This is the upper shell of a drone's slide-in battery. Datum: middle of the pack's front edge, y rearward, x to the left, z up from the top of its floor plate.

- Floor plate, to be joined for good: 25 mm wide to y 63, then narrowing to 15 mm at y 73.6.
- The bay is 25.4 mm wide, with its ceiling at z 10.8. The drone's deck ends at y 59; behind that the owner's thumb pulls the pack out, pressing down with about 4 N.
- Cell: 20 x 45 x 8 mm, middle at y 40, underside at z 0.1. Leave at least 1 mm above it for swelling.
- Charge board: 22.6 x 13.6 mm, middle at y 8, top at z 2.3. It carries a connector 8 mm wide and 4 mm high in the front face (middle at z 4.3), a micro-USB inlet facing left at y 8, and a lamp at (−6.7, 8.6) that must be seen.

Yearly need: 300,000.

An open-bottomed ABS box covers cell and board, and its rim is welded to the floor plate by ultrasound. A flat rim would touch the plate over its whole width, with no edge for the ultrasound to melt first. So a ridge 0.3 mm high and 0.4 mm wide runs along the middle of the rim, broken only by the two openings. It melts in welding, and the heights given here are those of the welded pack. The walls are 0.95 mm. With the top at 10.6 mm, that leaves 1.55 mm over the cell for swelling and 0.2 mm under the bay's ceiling. The sides lean in 0.15 mm toward the top, which is enough draft for the mould.

The openings for the connector and the USB plug both run down to the rim. The core can then form them as notches, with no slide in the tool. The USB notch is 8.6 mm wide. A 2.5 mm hole in the top shows the lamp.

Toward the tail the case narrows with the floor into a grip. Three cross ribs, 10.4 mm wide and 0.6, 0.9 and 1.3 mm high, give the thumb something to pull on. They rise above the bay's ceiling, but the first is at y 64.7, so they always stay behind the deck.

CAD program (FreeCAD, mm):

```python
"""Battery case, drawn where it lies in the drone: the brief's datum is at (0, -20.1, 19.9) here, and the axes run the same way."""

import math

import FreeCAD as App
import Part
from FreeCAD import Vector

PLAY = 0.1  # a side, between mouldings that nest
PACK_W = 25
PACK_Z = (18.8, 30.5)
PACK_NOSE = -20.1
PACK_WALL = 0.95
PACK_FOOT = [(PACK_W / 2, PACK_NOSE), (PACK_W / 2, 43), (7.5, 53.5)]  # its tail stands out of the body, to be pinched
PACK_HEAD = [(PACK_W / 2 - 0.15, PACK_NOSE + 0.15), (PACK_W / 2 - 0.15, 39.5), (7.1, 50.5)]
PACK_FLOOR = PACK_Z[0] + 1.1
WELD_RIDGE = (0.4, 0.05, 0.3)  # width at the rim and at the tip, and height
THUMB_RIBS, GRIP_W = [(44.6, 0.6), (47, 0.9), (49.4, 1.3)], 10.4  # place and height
CHARGER_T = 0.8
CHARGER_Y = PACK_NOSE + 8
CHARGER_Z = 21.4
SOCKET = (8, 6.5, 4)
CHARGE_LAMP = (-6.7, CHARGER_Y + 0.6)
CHARGER_TOP = CHARGER_Z + CHARGER_T
CONTACT_Z = CHARGER_TOP + SOCKET[2] / 2


def both(half):
    """A half outline and its mirror image, anticlockwise."""
    return [*half, *((-x, y) for x, y in reversed(half))]


def oblong(at, length, width):
    """The corners of a rectangle, anticlockwise."""
    return [(at[0] + a * length / 2, at[1] + b * width / 2) for a, b in ((1, -1), (1, 1), (-1, 1), (-1, -1))]


def plan(points, z, inset, radius):
    """A level outline, moved in by inset, with rounded corners."""
    p = [Vector(x, y, z) for x, y in points]
    inward = [Vector(a.y - b.y, b.x - a.x, 0).normalize() for a, b in zip(p, p[1:] + p[:1])]
    bends = []
    for q, m, n in zip(p, inward[-1:] + inward, inward):
        centre = q + (m + n) * ((inset + radius) / (1 + m.dot(n)))
        middle = (m + n).normalize()
        bends.append((centre - m * radius, centre - middle * radius, centre - n * radius))
    edges = []
    for bend, following in zip(bends, bends[1:] + bends[:1]):
        edges.append(Part.Arc(*bend).toShape())
        edges.append(Part.LineSegment(bend[2], following[0]).toShape())
    return Part.Wire(edges)


def pad(points, z0, z1, radius, taper):
    """An outline at z0, drawn out to z1 and narrowing by the taper."""
    inset = (z1 - z0) * math.tan(math.radians(taper))
    return Part.makeLoft([plan(points, z0, 0, radius), plan(points, z1, inset, radius - inset)], True, True)


def pack_body(wall=0.0):
    foot = plan(both(PACK_FOOT), PACK_FLOOR - wall, wall, 1.4 - wall)
    head = plan(both(PACK_HEAD), PACK_Z[1] - wall, wall, 1.4 - wall)
    return Part.makeLoft([foot, head], True, True)


USB_Y, USB_W, USB_H = CHARGER_Y, 8.6, 3.4  # opening for a micro-USB B plug


def notch(at, width, top, angle=0):
    """An opening through a wall, widening by 1 degree a side down to the rim."""
    low = PACK_FLOOR - 1
    a = width / 2
    b = a + (top - low) * math.tan(math.radians(1))
    corners = [Vector(x, -2, z) for x, z in ((-b, low), (b, low), (a, top), (-a, top), (-b, low))]
    solid = Part.Face(Part.makePolygon(corners)).extrude(Vector(0, 4, 0))
    return solid.rotated(Vector(0, 0, 0), Vector(0, 0, 1), angle).translated(Vector(at[0], at[1], 0))


def pack_notches():
    return [
        notch((0, PACK_NOSE), SOCKET[0] + 2 * PLAY, CONTACT_Z + SOCKET[2] / 2 + PLAY),
        notch((PACK_W / 2, USB_Y), USB_W, CHARGER_TOP + USB_H, 90),
    ]


def weld_ridge():
    """Runs along the middle of the rim; it melts in welding, so it is drawn reaching into the floor plate."""
    width, tip, high = WELD_RIDGE
    lofts = []
    for side in (-1, 1):
        levels = [(PACK_FLOOR - high, (PACK_WALL + side * tip) / 2), (PACK_FLOOR, (PACK_WALL + side * width) / 2)]
        lofts.append(Part.makeLoft([plan(both(PACK_FOOT), z, inset, 1.4 - inset) for z, inset in levels], True, True))
    return lofts[0].cut(lofts[1])


def make_battery_case():
    top = PACK_Z[1]
    case = pack_body()
    case = case.makeFillet(0.5, [e for e in case.Edges if e.BoundBox.ZMin > top - 0.01])
    case = case.fuse(weld_ridge())
    for hollow in [pack_body(PACK_WALL), *pack_notches()]:
        case = case.cut(hollow)
    lamp = Vector(CHARGE_LAMP[0], CHARGE_LAMP[1], top - 2 * PACK_WALL)
    case = case.cut(Part.makeCylinder(2.5 / 2, 3 * PACK_WALL, lamp))  # shows the charging lamp
    for y, high in THUMB_RIBS:
        case = case.fuse(pad(oblong((0, y), GRIP_W, 1.1), top, top + high, radius=0.4, taper=3))
    return case.removeSplitter()


result = make_battery_case()
Part.show(result)
```
